Design the main board of a yacht table's folding leaf. The finished leaf is 173 wide and 603 long, including a 12 mm strip along every side. The strips are made already. The two end strips have a groove at least 5.1 wide and 5.5 deep, centred 7.5 below the dining face; the hinge-side strip laps 3 under a board 15 thick. The end strips are glued to the board only over the 70 next to the hinge-side strip, and slide on the rest.

Measure from the hinge edge. Two flush brass hinges sit 185.5 each side of mid-length. Their plates are 30 wide, 2.5 thick and round-ended, and reach 33 in. Each has one 3.5 × 12 screw at 26.5 and two at 18, 9 to either side.

Someone leaning 100 N on the free edge makes each hinge pull about 375 N, level with the board. Its underside serves as a tray when the leaf is folded. Salt water and sun. 400 a year.

With the strips in place the board is 149 wide and 579 long. I make it of teak, which stands weather and holds screws, with the grain along its length. It is routed, and varnished only once the strips are glued on.

The hinge screws decide most. Each takes 375 / 3 = 125 N sideways. All three enter this board and not the narrow strip, through 2.5 mm pilots 12 deep. That leaves 3 of the 15 mm, so no point breaks into the tray's floor. I expect a screw to hold about 400 N, which has to be tested.

The plates' inner ends lie in pockets 2.5 deep with 0.2 of play, so the dining face stays flush. A tongue 5 thick and 5 long runs across each end, into the strips' grooves. It keeps the board flat and yet, glued over 70 only, lets it swell across the grain. The long edges stay square for gluing.

The model, in CadQuery:

```python
"""Leaf. x runs from the finished leaf's hinge edge; the board starts a strip's width in."""

import cadquery as cq

TABLE_L = 603
LEAF_W = 173
BOARD_T = 15
JOINT_GAP = 0.1
EDGING = 12
TONGUE_T = 5
TONGUE_L = 5
BOARD_L = TABLE_L - 2 * EDGING
HINGE_L, HINGE_W, HINGE_T, HINGE_Y, POCKET_PLAY = 66, 30, 2.5, 185.5, 0.2
HINGE_SCREWS = [(18, -9), (26.5, 0), (18, 9)]
PILOT = 2.5
PILOT_DEPTH = 12


def hinge_pocket():
    plate = (
        cq.Workplane("XY")
        .slot2D(HINGE_L + 2 * POCKET_PLAY, HINGE_W + 2 * POCKET_PLAY)
        .extrude(-HINGE_T)
    )
    pilots = (
        cq.Workplane("XY")
        .pushPoints(HINGE_SCREWS)
        .circle(PILOT / 2)
        .extrude(-PILOT_DEPTH)
    )
    return plate.union(pilots)


def board(x0, x1):
    """A board with a tongue at each end; the dining face is z = 0."""
    tongues = cq.Workplane("XY", origin=((x0 + x1) / 2, 0, -BOARD_T / 2)).box(
        x1 - x0, BOARD_L + 2 * TONGUE_L, TONGUE_T
    )
    return (
        cq.Workplane("XY", origin=((x0 + x1) / 2, 0, -BOARD_T / 2))
        .box(x1 - x0, BOARD_L, BOARD_T)
        .union(tongues)
    )


result = board(EDGING, LEAF_W - EDGING)
for s in (-1, 1):
    result = result.cut(hinge_pocket().translate((-JOINT_GAP / 2, s * HINGE_Y, 0)))
```
